- Screens the front part of a drive chain inside a robot's body from fingers of 12 mm and from loose leads.
- Datum: x from midway between the axles, y from the centreline, z from the ground.
- Chain: between y 125 and 148, z 134 and 272. The pins of its connecting link, which travels round with it, reach in to y 123.4.
- A plastic strip on the floor under the chain, from x -300 to 300, lies between y 121.2 and 151.2 and rises to z 133.
- Body: wall's inner face at y 162, floor at z 121. The wall has M4 screw holes at x ±155, z 274.
- Length to cover: from a bulkhead at x -453.5 to the next cover at x 177.6.
- Gearbox in front: a round boss of radius 44 about x -381, z 203 reaches y 120. The gearbox itself closes the space below. A cross plate at x -310.5 rises to z 200.
- A case lid inboard reaches y 118.
- The square flange between gearbox and motor reaches y 119, from x -295 to -273 and z 228 to 318.
- A bracket on the wall, 46 long about x -106, reaches in to y 127 above z 294. The guard must lift out past it.
- Cables lie on top.
- 40 a year.

Only 4.4 mm lie between the motor's flange and the chain's connecting link, so the guard has to be a thin upright sheet. I use 1.2 mm aluminium, laser-cut and bent, at y 119.5. That leaves 0.5 mm to the flange and 2.7 mm to the connecting link's pins. The strip under the chain stands 0.5 mm from the sheet's foot and keeps it off the chain.

The top is bent toward the wall at z 288 and ends at y 153. The 9 mm gap that remains stops a 12 mm finger, and the shelf carries the cables. Two tabs bridge the gap at x ±155 and turn down the wall. They hold clinch nuts, so the screws go in from outside.

Behind the cross plate the sheet reaches to 2 mm above the floor. In front of it the lower edge steps up to z 249, 2 mm clear of the gearbox's boss.

A notch in the top, 50 mm long, lets the guard rise past the bracket. It ends 2 mm short of the next cover, so either comes out alone.

The model, in CadQuery:

```python
"""Right chain guard. From the front bulkhead to the next cover. It lifts straight up, once the robot's tipping deck is raised and the leads that cross the guard are drawn back."""

import cadquery as cq

PLATE = 3.04
SKIN = 1.21
SKIN_R = 1.5
SIDES = (-1, 1)  # left, right
TYRE_R = 203
AXLE_X, AXLE_Z = 381, TYRE_R
TUB_Y = 165
TUB_Z = 118
WALL_Y, FLOOR_Z = TUB_Y - PLATE, TUB_Z + PLATE  # its inner faces
CROSS_X = (-455, -310.5, 310.5, 455)
CHAIN_PITCH = 19.05
IDLER_X = AXLE_X - 8 * CHAIN_PITCH
GUARD_Y, GUARD_TOP, GUARD_EDGE, GUARD_TAB_X, GUARD_TAB_W, GUARD_SCREW_Z = 119.5, 288, 153, 155, 24, 274
GUARD_HOOD = 102
GUARD_LOW, GUARD_BEND, GUARD_GAP = FLOOR_Z + 2, SKIN + SKIN_R, 2  # each side's guard is in three, with these gaps: chain guard, chain cover and tail guard
HOOD_FRONT = IDLER_X - GUARD_HOOD / 2
CLINCH_HOLE = 5.4  # for M4 self-clinching nuts
GEAR_BOSS_R = 44
HINGE_X = 418
DECK_FRONT = -886
MID_TUBE = DECK_FRONT + 362
BRACKET_L = 46


def bent(x, length, edge, wall, foot, top):
    """A bent strip along X. Its flange runs at the top from edge to wall, then it turns down to foot."""
    side = 1 if edge > wall else -1
    skin, bend = wall + side * SKIN, wall + side * GUARD_BEND
    return (
        cq.Workplane("YZ", origin=(x, 0, 0))
        .moveTo(edge, top)
        .lineTo(bend, top)
        .tangentArcPoint((wall, top - GUARD_BEND), relative=False)
        .lineTo(wall, foot)
        .lineTo(skin, foot)
        .lineTo(skin, top - GUARD_BEND)
        .tangentArcPoint((bend, top - SKIN), relative=False)
        .lineTo(edge, top - SKIN)
        .close()
        .extrude(length)
    )


front, start, end = CROSS_X[0] + 4, CROSS_X[1] + 5, HOOD_FRONT - GUARD_GAP
high, under = AXLE_Z + GEAR_BOSS_R + 2, GUARD_TOP - GUARD_BEND

guard = (
    cq.Workplane("XZ", origin=(0, GUARD_Y, 0))
    .polyline([(front, under), (front, high), (start, high), (start, GUARD_LOW), (end, GUARD_LOW), (end, under)])
    .close()
    .extrude(-SKIN)
    .edges("|Y and (not >Z)")
    .fillet(5)
)
guard = guard.union(bent(front, end - front, GUARD_EDGE, GUARD_Y, GUARD_TOP - 10, GUARD_TOP))
for k in SIDES:
    guard = guard.union(
        bent(k * GUARD_TAB_X - GUARD_TAB_W / 2, GUARD_TAB_W, GUARD_EDGE - 5, WALL_Y, GUARD_SCREW_Z - 9, GUARD_TOP)
    )
guard = guard.cut(
    cq.Workplane("XZ", origin=(0, WALL_Y, 0))
    .pushPoints([(k * GUARD_TAB_X, GUARD_SCREW_Z) for k in SIDES])
    .circle(CLINCH_HOLE / 2)
    .extrude(SKIN)
)
guard = guard.cut(
    cq.Workplane("XY", origin=(HINGE_X + MID_TUBE, GUARD_Y + 6.5, GUARD_TOP))
    .box(BRACKET_L + 4, 40, 2 * SKIN, centered=(True, False, False))
    .translate((0, 0, -2 * SKIN))
)  # passes the rest bracket on its way in

result = guard
```
